- Two of these close the horizontal beam of a transfer robot, one above and one upside down below. Fingers and oil must stay out.
- Datum: the moving bar's centre (height), and the beam's rear mounting face (depth).
- The cover sits on a steel channel, 1,196 mm long, that reaches 80 mm forward and from 63 to 103 mm high. Four M6 threads in its front are at ±150 and ±490 mm, 78 mm high.
- A 2 mm plate closes each end.
- The bar runs past below, its top at 52 mm. Leave less than 5 mm.
- A carriage, 316 mm wide, meets the beam from behind. On each side of it two 3 mm sensor leads come out of the beam.
- The feed drive rises through the middle: a reducer 80 mm across, then, from 111 mm high, a flange and motor 130 mm square that start 18 mm ahead of the datum face. The reducer and its flange are in place before the cover.
- A hood, 356 mm wide, stands on the upper cover round carriage and motor. An apron hangs below the lower one.
- The fixed column is 53 mm behind that face.
- 300 a year.

The cover is 2 mm DC01 sheet, laser-cut, bent twice and painted. At 300 a year a press tool isn't worth having for two straight bends.

It is 1,200 mm long, so it laps both end plates. The front lip is 50 mm high and ends 3 mm above the bar. The top lies on the channel, so a hand on it doesn't bend it there. The back leg hangs 16.5 mm behind the mounting face and ends 1 mm from the centre line, so upper and lower cover leave a 2 mm slit.

The back is cut away for 326 mm, which clears the carriage by 5 mm each side. A hand fits into the 37 mm between cover and column, and 20 mm in the bar's rack runs into a 3 mm gap at the carriage. With a cutaway of 350 mm the slots would be 17 mm wide, and a finger would reach that gap. Behind a 5 mm slot ISO 13857 asks for 10 mm, and there are 20.

The 3 mm sensor leads pass through the same slots. They run 9 mm from the carriage's side, where the cover's back stands, so the wiring's designer is asked to bring them in by 6.5 mm, to the middle of the slot. That leaves 1 mm on either side of a lead.

A second notch, 136 mm wide, lets the cover down over the motor's flange with 3 mm each side. The lower cover doesn't need that notch, but with it one part fits both places.

CAD program (CadQuery, mm):

```python
"""Beam cover."""

import cadquery as cq

CLEAR = {3: 3.4, 4: 4.5, 5: 5.5, 6: 6.6, 8: 9, 10: 11, 12: 13.5, 20: 20.5}

COL_FRONT = -197
RAIL_SEAT = 4
LIFT_BLOCK = (48, 40, 84)
BEAM_L = 1200
BEAM_TOP = 105
BEAM_BACK = -234
COVER_T = 2
COVER_EDGE = 55
BLOCK_SEAT = 2  # the guide blocks lie against shoulders of the slide
SLIDE_BACK = COL_FRONT + RAIL_SEAT - LIFT_BLOCK[1] + BLOCK_SEAT
SLIDE_T = 19.5
SLIDE_FRONT = SLIDE_BACK - SLIDE_T
MOTOR_NOTCH = (68, 105)
TUBE = (80, 40, 5)
COVER_SCREWS_X, COVER_SCREW_Z, COVER_NOTCH_X = (-490, -150, 150, 490), 78, 163  # the notch leaves 5 mm beside the carriage, too little for a finger
FEED_BLOCK = (42, 28, 69)
MODULE = 2
PINION_TEETH = 52
RACK_H = 20
PINION_R = MODULE * PINION_TEETH / 2
FEED_MOTOR = 130
BAR_FRONT = -335
BAR_SEAT = SLIDE_FRONT + BLOCK_SEAT - FEED_BLOCK[1] - BAR_FRONT  # its depth
BAR_LAND = 3
RACK_BACK = BAR_FRONT + BAR_SEAT + BAR_LAND
PINION_Y = RACK_BACK + RACK_H - MODULE + PINION_R


def notch(half_width, y, back):
    return (
        cq.Workplane("XY", origin=(0, y, 0))
        .box(2 * half_width, back - y, BEAM_TOP, centered=(True, False, False))
    )


def make_beam_cover():
    face, back = -TUBE[0] - COVER_T, BEAM_BACK - SLIDE_FRONT
    outside = 2 * COVER_T  # outer bend radius
    cover = (
        cq.Workplane("YZ")
        .moveTo(back, 1)
        .lineTo(back, BEAM_TOP - outside)
        .tangentArcPoint((back - outside, BEAM_TOP), relative=False)
        .lineTo(face + outside, BEAM_TOP)
        .tangentArcPoint((face, BEAM_TOP - outside), relative=False)
        .lineTo(face, COVER_EDGE)
        .lineTo(face + COVER_T, COVER_EDGE)
        .lineTo(face + COVER_T, BEAM_TOP - outside)
        .tangentArcPoint((face + outside, BEAM_TOP - COVER_T), relative=False)
        .lineTo(back - outside, BEAM_TOP - COVER_T)
        .tangentArcPoint((back - COVER_T, BEAM_TOP - outside), relative=False)
        .lineTo(back - COVER_T, 1)
        .close()
        .extrude(BEAM_L / 2, both=True)
    )
    screws = (
        cq.Workplane("XZ", origin=(0, face, 0))
        .pushPoints([(x, COVER_SCREW_Z) for x in COVER_SCREWS_X])
        .circle(CLEAR[6] / 2)
        .extrude(-COVER_T)
    )
    return (
        cover
        .cut(notch(COVER_NOTCH_X, -1, back))
        .cut(notch(MOTOR_NOTCH[0], PINION_Y - FEED_MOTOR / 2 - 1 - SLIDE_FRONT, back))
        .cut(screws)
    )


result = make_beam_cover()
```
